Pupils measure pool temperature with a small bead thermistor on the floor of their ROV. Give its soldered joint a shell that can be filled with hot melt.

Measure along the cable from the point where its jacket ends. A rubber boot of 7.5 mm diameter surrounds the cable up to that point. The thermistor's legs cross the two bare cores at 11 mm. The bead's centre is at 18 mm, and the bead reaches 6.1 mm out from the axis. Two thin wires leave beyond it.

The shell must surround the joint and the end of the boot, but the bead should have only a millimetre or two of hot melt between it and the water. The hot melt domes about 4 mm past each open end. The workshop has plenty of offcuts of its stock: PVC pipe of 20 × 2 mm and 12 × 1.5 mm, PVC rod and rubber sheet. 150 a year.

An offcut of the 20 × 2 mm PVC pipe makes the shell at almost no cost. Its bore has a radius of 8 mm, so the bead, reaching 6.1 mm from the axis, has nearly 2 mm of hot melt beside it and cannot touch the wall.

The length follows from where the bead must be. A piece 20 mm long, starting 3 mm behind the end of the jacket, finishes at 17 mm. The soldered joint at 11 mm is then well inside. The bead's centre, at 18 mm, lies just past the pipe's end in the dome of hot melt, where the water is close and no PVC stands in front of it.

Both ends are open and sawn square. The boot goes in at one, the wires leave by the other, and the hot melt can be run in while the air escapes. The shell carries no load worth sizing for.

The part in build123d (millimetres):

```python
"""Capsule. z runs along the cable toward the bead; z = 0 is the end over the boot, 3 mm behind the end of the jacket."""

from build123d import *

PIPE_D, PIPE_WALL = 20, 2
PIPE_BORE = PIPE_D - 2 * PIPE_WALL
SCREW_SPAN = 48
SCREW_HOLE = 3.8
CAPSULE_L = 20
length = CAPSULE_L
d = PIPE_D
bore = PIPE_BORE
strap_holes = False

with BuildPart() as pipe:
    with BuildSketch():
        Circle(d / 2)
        Circle(bore / 2, mode=Mode.SUBTRACT)
    extrude(amount=length)
    if strap_holes:
        with BuildSketch(Plane.YZ):
            with Locations((0, length / 2)), GridLocations(0, SCREW_SPAN, 1, 2):
                Circle(SCREW_HOLE / 2)
        extrude(amount=d, mode=Mode.SUBTRACT)

result = pipe.part
```
